On an engraver's vertical slide, one piece joins a 25 mm round spindle housing to the slide's rail truck. With the truck's mounting face and centre as datum, the truck has M3 threads 10 mm to each side and 7.5 mm up and down; the spindle's axis is upright, 24 mm forward, and its housing can be gripped from 10 to 39.5 mm up. A lifting arm lands 57.5 mm up, on M4 screws 4.5 mm forward and 8 mm to each side, between belt runs 28 mm apart. A pointer laser, 6 x 18 mm, stands upright 13 mm left and 12.5 mm forward. An optional chip guard goes on a face 18 mm to the right, with two M3 screws 16 mm forward, 14.5 and 34.5 mm up. The cutter, 44.5 mm down, sees 20 N sideways, and the foot round it up to 60 N upward. The spindle must come out for repair. Yearly need: 300.

The spindle has to be removable yet exactly parallel to the rail, so it is held in a split clamp bored in the same block as the truck's seat. The block is milled from 6061 aluminium and anodised.

The clamp is 29 mm high and starts 10.5 mm up, just above the heads of the upper truck screws. A 2.5 mm slit opens it at the front, closed by two M3 screws 15.8 mm ahead of the axis, which leaves 1.6 mm of metal between their holes and the bore. At 1,000 N from both, friction of 0.15 holds at least 300 N against the 60 N push.

Below the clamp, only a 9 mm plate runs down over the truck. Above it, a neck 24 mm wide rises between the belt runs to the lifting arm. The laser fits a 6.1 mm hole beside the bore, with an M2 set screw. The slit is cut last, so the bore stays round while it is machined.

CAD program (OpenSCAD, mm):

```openscad
// Spindle block. The truck's mounting face is at y = 327, its centre at x = 0, z = 233.5; forward is -y, right is +x, up is +z.

$fn = 96;

BODY_YS = [340, 484];
RAIL_H = 13;
TRUCK_Z = 233.5;
TRUCK_HOLES = [for (x = [-10, 10], z = [-7.5, 7.5]) [x, z]];
ARM_WS = [24, 28];
ARM_ZS = [291, 301];
ARM_SCREW_X = 8;
SPINDLE_Y = 303;
SPINDLE_D = 25;
HOLDER_W = 36;
HOLDER_NOSE = 19.5;
HOLDER_CORNER = 9;
HOLDER_ZS = [244, 273];
HOLDER_BACK = BODY_YS[0] - RAIL_H;
HOLDER_PLATE = 9;
HOLDER_LOW = TRUCK_Z - 12;
CLAMP_Y = SPINDLE_Y - 15.8;
CLAMP_ZS = [249, 267];
CLAMP_SEAT = 7;
SLIT = 2.5;
GUARD_Y = 311;
GUARD_ZS = [248, 268];  // screws for the optional chip guard
LASER_AT = [-13, 314.5];
LASER_D = 6;
LASER_L = 18;
PITCH = [[2, 0.4], [2.5, 0.45], [3, 0.5], [4, 0.7], [5, 0.8], [6, 1], [8, 1.25]];
CLEAR = [[2, 2.4], [2.5, 2.9], [3, 3.4], [4, 4.5], [5, 5.5], [6, 6.6]];
LEAD_IN = 0.5;
SIDES = [1, -1];
eps = 0.01;

// Rotations that point a hole's z axis out of the work
RIGHT = [0, 90, 0];
LEFT = [0, -90, 0];
BACK = [-90, 0, 0];

module block(x0, x1, y0, y1, z0, z1) {
    translate([x0, y0, z0]) cube([x1 - x0, y1 - y0, z1 - z0]);
}

// A hole from the origin down into the work.
module drill(d, depth) {
    translate([0, 0, -depth]) cylinder(d = d, h = depth + eps);
}

// The 45 degree lead-in of a reamed or bored H7 hole.
module lead_in(d) {
    translate([0, 0, -LEAD_IN - eps])
        cylinder(r1 = d / 2 - eps, r2 = d / 2 + LEAD_IN + eps, h = LEAD_IN + 2 * eps);
}

// Blind tapped hole, drilled some pitches deeper than the thread.
module tap(d, depth, run_out = 3) {
    pitch = lookup(d, PITCH);
    drill(d, depth);
    drill(round((d - pitch) * 20) / 20, depth + run_out * pitch);
}

HOLDER_SCREW_Y = HOLDER_BACK - HOLDER_PLATE / 2;

half = HOLDER_W / 2;
front = SPINDLE_Y - HOLDER_NOSE;
low = HOLDER_ZS[0];
top = HOLDER_ZS[1];
c = HOLDER_CORNER;

module body() {
    translate([0, 0, low]) linear_extrude(top - low)
        polygon([[-half + c, front], [half - c, front], [half, front + c],
                 [half, HOLDER_BACK], [-half, HOLDER_BACK], [-half, front + c]]);
    block(-half, half, HOLDER_BACK - HOLDER_PLATE, HOLDER_BACK, HOLDER_LOW, top);
    block(-ARM_WS[0] / 2, ARM_WS[0] / 2, HOLDER_BACK - HOLDER_PLATE, HOLDER_BACK, HOLDER_LOW, ARM_ZS[0]);  // rises between the belt's runs
}

difference() {
    body();

    // spindle bore
    translate([0, SPINDLE_Y, top]) {
        drill(SPINDLE_D, top - low + eps);
        lead_in(SPINDLE_D);
    }
    translate([0, SPINDLE_Y, low]) mirror([0, 0, 1]) lead_in(SPINDLE_D);

    block(-SLIT / 2, SLIT / 2, front - eps, SPINDLE_Y, low - eps, top + eps);  // split clamp
    for (z = CLAMP_ZS) {
        translate([half, CLAMP_Y, z]) rotate(RIGHT) {
            drill(6, half - CLAMP_SEAT);
            drill(lookup(3, CLEAR), half);
        }
        translate([0, CLAMP_Y, z]) rotate(RIGHT) drill(3, half);
    }

    for (z = GUARD_ZS)
        translate([half, GUARD_Y, z]) rotate(RIGHT) tap(3, 4.8, run_out = 2);

    for (p = TRUCK_HOLES)
        translate([p[0], HOLDER_BACK, TRUCK_Z + p[1]]) rotate(BACK)
            drill(lookup(3, CLEAR), HOLDER_PLATE + eps);

    for (s = SIDES)
        translate([s * ARM_SCREW_X, HOLDER_SCREW_Y, ARM_ZS[0]]) tap(4, 11.5);

    // laser and its set screw
    translate([LASER_AT[0], LASER_AT[1], top]) drill(LASER_D + 0.1, top - low + eps);
    translate([-half, LASER_AT[1], low + LASER_L / 2]) rotate(LEFT) drill(2, half + LASER_AT[0]);
}
```
